- Separates two piston seals in a polymer pump and lets rinsing water reach the piston between them.
- Datum: the piston's axis at the height of the water ports; z up.
- The lower seal's top is at z −2 mm and the upper seal's underside at z +2 mm.
- The bore round the ring is 13 mm in diameter down to z −1.4 mm. From there it narrows in a 60° cone to 12 mm at z −2.3 mm.
- Two 2.5 mm water ports open into the bore at z 0, a quarter turn apart. The ring may be dropped in at any angle.
- The piston is 6 mm, ceramic, and must not be touched.
- Load: 50 bar under the lower seal pushes up through the ring with 5 x 84.8 mm² = 424 N.
- Make 500 a year.

The ring is a strut with a water passage in it. It is 4 mm high to fill the space between the seals, and 11.9 mm outside: at its lower edge the cone has narrowed the bore to 12.3 mm, so a ring made to fit the 13 mm part would jam.

A groove 2 mm wide, with a 10 mm root, carries water round from port to port whatever the ring's angle. One 1.5 mm hole, drilled straight across, leads it inward to the 7 mm bore, which stands 0.5 mm clear of the piston.

The weakest section is the groove with the hole through it: 40.1 − 4.5 = 35.6 mm², so 424/35.6 = 12 MPa. PEEK bears that easily and doesn't corrode in water; a soft polyethylene would creep and let the seals move. The ring is turned, then cross-drilled.

The part in CadQuery (millimetres):

```python
"""Trap ring."""

import cadquery as cq

SEAL_BORE = 12

d = SEAL_BORE - 0.1

ring = cq.Workplane("XY").circle(d / 2).circle(7 / 2).extrude(2, both=True)
groove = cq.Workplane("XY").circle(SEAL_BORE / 2).circle(10 / 2).extrude(1, both=True)
cross_hole = cq.Workplane("XZ").circle(1.5 / 2).extrude(SEAL_BORE / 2, both=True)

result = ring.cut(groove).cut(cross_hole)
```
